The bow of the vehicle sits heavy, and we want at least 0.45 kg of lift on the foredeck. Measure from the deck's top face, on the centre line, x aft from the rear face of the bow hook, y to starboard.

- The deck begins at x = 28. A brace lies on it and reaches forward to the hook, from x = 0 to 56, 44 mm wide and 12 mm thick, with screw heads 2.2 mm high on top.
- Four M3 screw heads, 3 mm high, stand on a 19 mm square about (74, 18).
- Camera mounts, their feet's corners rounded to 12 mm, stand on both sides as far aft as x = 84, their inner faces 40 mm from the centre line. The pods in them reach in to 26 mm from it, but no lower than 63 mm above the deck, and come out with one screw each.
- The boom's rods pass overhead, their undersides 66 mm up, and can be drawn out forward.
- The frame's top beam begins at x = 118.
- The deck is 5 mm thick and has M4 threads at (102, ±48).

It must lift off with a hexagon key to reach what lies beneath. Two a year, down to 15 m.

The free space is a T: narrow between the camera mounts, wide behind them. I rout that outline from a slab of rigid closed-cell foam.

The nose is 76 mm wide, 2 mm clear of each mount, and runs from x = 4 to 88, its first 24 mm ahead of the deck's edge. The body behind it is 134 mm wide and ends at x = 117, just ahead of the beam. The height is 62 mm, 4 mm under the rods.

Two pockets underneath let it lie flat on the deck: one 15 mm deep over the brace and its screw heads, and one 28 mm square and 4 mm deep over the four M3 heads.

Once the rods and the camera pods are out, two M4 × 50 screws free it. Their washers sit in recesses 44 mm above the deck, so the screws use the full 5 mm of thread and their heads stay below the foam's top.

About 0.58 litre remains. At 100 kg/m³ that lifts 0.58 × 0.9 = 0.52 kg.

The model, in CadQuery:

```python
"""Bow float. z = 0 is the deck's top face, x = -260 the rear face of the bow hook; x points aft, y to starboard."""

import cadquery as cq

PAD_W = 28
BOW_X = -186  # bow sway thruster under the deck
DUCT_SHIFT = 18  # the thruster's four M3 screws sit this far to starboard
HOOK_X = -266
HOOK_T = 12
BRACE_L = 56
BRACE_W = 44
BRACE_T = 12
BRACE_X0 = HOOK_X + HOOK_T / 2
CAP_FLOAT_SEAT = 44
BOW_FLOAT_X, BOW_FLOAT_W, BOW_FLOAT_H, BOW_FLOAT_SCREW = (-256, -172, -143), (76, 134), 62, (-158, 48)  # nose and body, under the boom
SIDES = (1, -1)


def mirrored(half):
    """An outline from its half on the +y side."""
    return [*half, *((x, -y) for x, y in reversed(half))][::-1]


BOW_FLOAT_FIXINGS = [(BOW_FLOAT_SCREW[0], s * BOW_FLOAT_SCREW[1]) for s in SIDES]
CAP_FLOAT_HOLE_D = 5
CAP_FLOAT_RECESS_D = 14
BOW_POCKETS = ((BRACE_L + 20, BRACE_W + 6, 6, BRACE_T + 3, (BRACE_X0 + BRACE_L / 2 - 8, 0)), (PAD_W, PAD_W, 6, 4, (BOW_X, DUCT_SHIFT)))

(nose, waist, back), (narrow, wide) = BOW_FLOAT_X, BOW_FLOAT_W
slab = (
    cq.Workplane("XY")
    .polyline(mirrored([(nose, narrow / 2), (waist, narrow / 2), (waist, wide / 2), (back, wide / 2)]))
    .close()
    .extrude(BOW_FLOAT_H)
    .edges("|Z")
    .fillet(12)
)
for length, width, r, depth, at in BOW_POCKETS:
    pocket = cq.Workplane("XY").center(*at).rect(length, width).extrude(depth).edges("|Z").fillet(r)
    slab = slab.cut(pocket)

result = (
    slab.faces(">Z")
    .workplane(origin=(0, 0, 0))
    .pushPoints(BOW_FLOAT_FIXINGS)
    .cboreHole(CAP_FLOAT_HOLE_D, CAP_FLOAT_RECESS_D, BOW_FLOAT_H - CAP_FLOAT_SEAT)
)
```
